Between a robot's elbow reducer and its cast forearm there is a 6 mm space to fill, and the rim of the reducer's flange should be shrouded. The flange is 222 across and 18 thick, with sixteen M8 screws on a 202 circle that go on into the casting. Its spigot is 176 across and carries an O-ring that must pass unharmed. The casting has a flat seat at the bottom of a bore 232.6 wide and 18 deep. The joint's peak torque of 1,560 N m crosses this part. It sees dust and oil mist, and 40 are made a year.

The ring is a spacer and a shroud in one: a web 6 mm thick under the flange, and a rim around it. It is turned from 6061 tube, drilled and anodised black.

Torque passes by friction at both faces. At a coefficient of 0.15 each screw must clamp with 1,560 / (0.101 × 0.15 × 16) = 6.4 kN, which an M8 gives easily, so the web needs no dowels, only sixteen 9 mm holes.

The outside is 232 mm, an easy fit in the casting's bore. The recess is 222.6 mm, which leaves a rim of 4.7 mm that stands 2 mm above the flange. The inner bore is 180 mm, 2 mm clear of the spigot all round, with chamfered edges, so the O-ring goes through untouched.

The model, in FreeCAD:

```python
"""Elbow ring. It lies on the casting's seat at z = 60, with its rim toward +z."""

import math
import FreeCAD as App
import Part
from FreeCAD import Vector

LEAD = 0.5  # lead-in chamfer of pilots, seats and shaft ends
RING_LEAD = (2, 30)  # lead-in of a bore that an O-ring enters: width, degrees to its axis
UP = Vector(0, 0, 1)


def polar(radius, angle, about=(0, 0)):
    return about[0] + radius * math.cos(math.radians(angle)), about[1] + radius * math.sin(math.radians(angle))


def bolt_circle(radius, count, start=0, about=(0, 0)):
    return [polar(radius, start + 360 * k / count, about) for k in range(count)]


def broken(points):
    """A closed profile with each corner (r, z, chamfer) cut off."""
    corners = [Vector(p[0], 0, p[1]) for p in points]
    out = []
    for k, p in enumerate(points):
        here = corners[k]
        if len(p) > 2:
            for i in (k - 1, (k + 1) % len(points)):
                out.append(here + (corners[i] - here).normalize() * p[2])
        else:
            out.append(here)
    return out


def half_section(points):
    """The half section of a round piece about z, from its (r, z) corners."""
    corners = broken(points)
    return Part.Face(Part.makePolygon(corners + corners[:1]))


CLEARANCE = {3: 3.4, 4: 4.5, 5: 5.5, 6: 6.6, 8: 9, 10: 11, 12: 13.5, 16: 18.5}

ELBOW_SEAT = 66  # underside of the case flange
ELBOW_FLANGE_R, ELBOW_FLANGE_T = 111, 18
ELBOW_CASE_R = 88
ELBOW_CASE_SCREW, ELBOW_CASE_CIRCLE, ELBOW_CASE_COUNT = 8, 101, 16

ELBOW_RING_R, ELBOW_RING_SEAT = 116, 60
ELBOW_RING_TOP = ELBOW_SEAT + ELBOW_FLANGE_T + 2
ELBOW_RING_BORE_R = ELBOW_CASE_R + RING_LEAD[0]  # the case's O-ring passes it untouched

outside = [(ELBOW_RING_R, ELBOW_RING_SEAT, LEAD), (ELBOW_RING_R, ELBOW_RING_TOP, 1)]
inside = [(ELBOW_RING_BORE_R, ELBOW_RING_SEAT, LEAD), (ELBOW_RING_BORE_R, ELBOW_SEAT, LEAD),
          (ELBOW_FLANGE_R + 0.3, ELBOW_SEAT), (ELBOW_FLANGE_R + 0.3, ELBOW_RING_TOP, LEAD)]
piece = half_section(outside + inside[::-1]).revolve(Vector(0, 0, 0), UP, 360)

case_points = bolt_circle(ELBOW_CASE_CIRCLE, ELBOW_CASE_COUNT, 180 / ELBOW_CASE_COUNT)
holes = [Part.makeCylinder(CLEARANCE[ELBOW_CASE_SCREW] / 2, ELBOW_SEAT - ELBOW_RING_SEAT, Vector(x, y, ELBOW_RING_SEAT))
         for x, y in case_points]

result = piece.cut(holes)
Part.show(result)
```
